Children build feet and wheels on the turning side faces of a motorised toy block, so each face needs a plate with studs 4.9 mm across and 4 high on an 8 mm grid, to match a block four places wide. It sits on a shaft end 5.4 mm across: measured inward from the tip, flats 3.7 mm apart run for 3.5 mm, rise to 4.9 mm apart at 9.3 mm, and drop into notches 4.2 mm across whose catching face is about 10 mm in; one of the shaft's two tips bears the scar of a 1.2 mm gate, 1.7 mm off the axis along the flats; the block's side wall lies 7.4 mm in, with an open slot 11.6 mm wide that runs from the shaft 11.4 mm to one side, and round the shaft a fixed collar with a 9.2 mm bore runs from 7.7 to 11.1 mm. The plate passes on 0.1 N m, takes a 50 N push when a brick is pressed on, even off centre, and must stay put when a brick is pulled off with 20 N; 40,000 a year.

Four places make a plate 31.8 mm square with sixteen studs. It is 6 mm deep, moulded hollow in ABS with a 1.2 mm roof and 1.4 mm walls.

The hub slides on the flats until the shaft's tip meets the roof, so a central push goes straight into the shaft. Two fingers, 4.4 mm wide and 7 mm from root to barb, reach into the collar and catch 0.35 mm deep. Spread, their corners reach a radius of about 4.5 mm, just inside the collar. Their release faces stand at 90 degrees, so the plate is not meant to pull off. Ramps of 70 degrees would let go at a central pull of 35 N, by my estimate: enough against a brick's 20 N, but not once the load levers.

A 20 mm skirt stops 0.6 mm short of the block's wall and props the plate under an off-centre push. On a corner stud, 17 mm out, 50 N still levers on the snap with 50 x 7 / 10 = 35 N, all that such ramps would hold. Over the wall's slot the skirt bears at best on the slot's edges, 8 mm out, and that grows to at least 50 x 9 / 8 = 56 N. Off-centre pulls lever too: a brick on the four studs of a corner, its middle 11.3 mm out, pulls on the snap with 20 x (11.3 + 10) / 10 = 43 N.

So with ramps the plate could come off under both. Square barbs need square notches, or their corners slide out: I ask the shaft's designer to stand the catching faces at 90 degrees too, 10.05 mm in from the tip, which leaves the barbs 0.15 mm of play.

A tilted plate can hang on one catch alone, about 1 mm² and, toward the corner, 1.6 mm beyond the axis. Under the pull that catch carries 20 x (11.3 + 10) / (10 + 1.6) = 37 N at some 37 MPa, against about 40 MPa for ABS, which is a thin margin. Under the push over the open slot it would carry at least 50 x 9 / (8 + 1.6) = 47 N, which is too much. So I ask the block's designer for a tongue about 11.4 mm wide that fills the slot up to the collar, flush with the wall. The catch then carries 50 x 7 / (10 + 1.6) = 30 N, and the tongue must bear 50 + 30 = 80 N from the skirt.

Until shaft and block have these changes, the plate can still come off. A catch also pulls on the inner side of its finger and so bends it outward, and both loads still need a test. The model below leaves out the shaft and the block.

Two windows in the skirt let mould slides in to form the barbs.

The part in build123d (millimetres):

```python
"""Side plate. Z = 0 is its open rim and Z points outward, to the studs; the shaft's tip stands at Z = 4.8."""

import math
from build123d import *

DRAFT = 0.5
TAPER = math.tan(math.radians(DRAFT))
LEAD_IN = 0.3
PITCH = 8
STUD_D, STUD_H, STUD_R = 4.9, 4, 0.8
STUD_CORE_D = 2.4
BRICK_GAP = 0.2
WALL = 1.4
ROOF = 1.2
TRAY_R = 0.8
PLATE_STUDS, PLATE_H, PLATE_R = 4, 6, 0.3
HUB_D, HUB_PLAY, HUB_PAD_W, PLATE_RIB_T = 8.6, 0.1, 2, 1
SKIRT_D, SKIRT_T, SKIRT_OUT, SKIRT_WINDOW = 20, 1.2, 2, 7  # meets the shell when a brick is pressed on off centre
FINGER_W, FINGER_T, FINGER_ROOT, FINGER_KNEE, FINGER_L = 4.4, 1.05, 1.6, -4.2, 6
FINGER_CATCH, FINGER_LAND, FINGER_ENTRY, FINGER_RELEASE = 0.35, 0.2, 45, 90  # square to the pull, as the shaft's notches must be
SHAFT_D = 5.4
SHAFT_FLATS = 3.7
SHAFT_BODY_D = 6.6
SHAFT_LEDGE = 4.9  # across the ledges that the fingers catch
SHAFT_GATE_X = 1.7
FINGER_FACE, FINGER_BARB = (SHAFT_LEDGE + HUB_PLAY) / 2, FINGER_CATCH + HUB_PLAY / 2
ENTRY_L, RELEASE_L = (FINGER_BARB / math.tan(math.radians(angle)) for angle in (FINGER_ENTRY, FINGER_RELEASE))
FINGER_CREST = ENTRY_L + FINGER_LAND - FINGER_L
GATE_DIMPLE_D = 1.8
GATE_DIMPLE = 0.2


def level(z):
    return Plane.XY.offset(z)


def edges_at(builder, z):
    """The edges that lie flat at a height."""
    return [edge for edge in builder.edges() if all(abs((edge @ t).Z - z) < 1e-4 for t in (0, 0.5, 1))]


def make_stud():
    with BuildPart() as stud:
        with BuildSketch():
            Circle(STUD_D / 2)
        extrude(amount=STUD_H, taper=DRAFT)
        fillet(stud.edges().sort_by(Axis.Z)[-1], STUD_R)
    return stud.part


def make_stud_core():
    """The hollow under a stud, from the stud's foot."""
    with BuildPart() as core:
        with BuildSketch(level(-ROOF)):
            Circle(STUD_CORE_D / 2)
        extrude(amount=STUD_H, taper=DRAFT)
    return core.part


def stud_grid(columns, rows, z, y=0):
    return [Pos(0, y, z) * spot for spot in GridLocations(PITCH, PITCH, columns, rows).local_locations]


def flatted(d, flats):
    with BuildSketch() as section:
        Circle(d / 2)
        Rectangle(2 * d, flats, mode=Mode.INTERSECT)
    return section.sketch


def hub_flat(z):
    """Half the hub's width across its flats, which run on as the backs of the fingers."""
    return FINGER_FACE + FINGER_T + (z + FINGER_L) * TAPER


def make_finger():
    """Grows out of the hub's wall; its barb drops into a notch of the shaft, and its square face holds there when pulled."""
    crest, bore = FINGER_FACE - FINGER_BARB, (SHAFT_FLATS + HUB_PLAY) / 2 + (PLATE_H - ROOF - FINGER_ROOT) * TAPER
    with BuildPart() as finger:
        with BuildSketch(Plane.YZ):
            Polygon((bore, FINGER_ROOT), (FINGER_FACE, FINGER_KNEE), (FINGER_FACE, FINGER_CREST + RELEASE_L), (crest, FINGER_CREST), (crest, FINGER_CREST - FINGER_LAND), (FINGER_FACE, -FINGER_L), (hub_flat(-FINGER_L), -FINGER_L), (hub_flat(FINGER_ROOT), FINGER_ROOT), align=None)
        extrude(amount=FINGER_W, both=True)
        with BuildSketch(level(FINGER_ROOT)):
            Rectangle(FINGER_W, HUB_D)
        extrude(amount=-FINGER_L - FINGER_ROOT, taper=DRAFT, mode=Mode.INTERSECT)
    return finger.part


size, studs, depth = PLATE_STUDS * PITCH - BRICK_GAP, stud_grid(PLATE_STUDS, PLATE_STUDS, PLATE_H), PLATE_H - ROOF
mouth = HUB_PLAY + 2 * depth * TAPER
stud, core, finger = make_stud(), make_stud_core(), make_finger()
hub, key = flatted(HUB_D, 2 * hub_flat(depth)), flatted(SHAFT_D + mouth, SHAFT_FLATS + mouth)
with BuildPart() as plate:
    with BuildSketch():
        Rectangle(size, size)
    extrude(amount=PLATE_H, taper=DRAFT)
    fillet(plate.edges() - edges_at(plate, 0), PLATE_R)
    # Hollow back with a skirt, a hub and four ribs
    with BuildSketch():
        RectangleRounded(size - 2 * WALL, size - 2 * WALL, TRAY_R)
    extrude(amount=depth, taper=DRAFT, mode=Mode.SUBTRACT)
    with BuildSketch(level(depth)):
        Circle(SKIRT_D / 2)
    extrude(amount=-depth - SKIRT_OUT, taper=DRAFT)
    with BuildSketch(level(-SKIRT_OUT)):
        Circle(SKIRT_D / 2 - SKIRT_T + (depth + SKIRT_OUT) * TAPER)
    extrude(amount=depth + SKIRT_OUT, taper=DRAFT, mode=Mode.SUBTRACT)
    with BuildSketch(Plane.YZ):
        Trapezoid(SKIRT_WINDOW + 2 * SKIRT_OUT, SKIRT_OUT, 45, align=(Align.CENTER, Align.MAX))
    extrude(amount=SKIRT_D, both=True, mode=Mode.SUBTRACT)
    with BuildSketch(level(depth)):
        Rectangle(size - WALL, PLATE_RIB_T)
        Rectangle(PLATE_RIB_T, size - WALL)
    extrude(amount=FINGER_ROOT - depth, taper=DRAFT)
    with BuildSketch(level(depth)):
        add(hub)
    extrude(amount=-depth, taper=DRAFT)
    # The hub slides on the flats of the shaft, until the shaft's tip meets the roof and the fingers catch
    extrude(key, amount=depth, taper=DRAFT, mode=Mode.SUBTRACT)
    chamfer([edge for edge in edges_at(plate, 0) if (edge @ 0).length < SHAFT_BODY_D / 2], LEAD_IN)
    # A shallow groove in the roof clears the scar of the shaft's gate
    with BuildSketch(level(depth)):
        SlotCenterToCenter(2 * SHAFT_GATE_X, GATE_DIMPLE_D)
    extrude(amount=GATE_DIMPLE, mode=Mode.SUBTRACT)
    # The hub is cut back to the fingers' roots, but for two pads that guide it
    with BuildSketch():
        Rectangle(HUB_D + WALL, HUB_D)
        Rectangle(HUB_D + WALL, HUB_PAD_W, mode=Mode.SUBTRACT)
    extrude(amount=FINGER_ROOT, mode=Mode.SUBTRACT)
    with PolarLocations(0, 2):
        add(finger)
    with Locations(studs):
        add(stud)
        add(core, mode=Mode.SUBTRACT)

result = plate.part
```
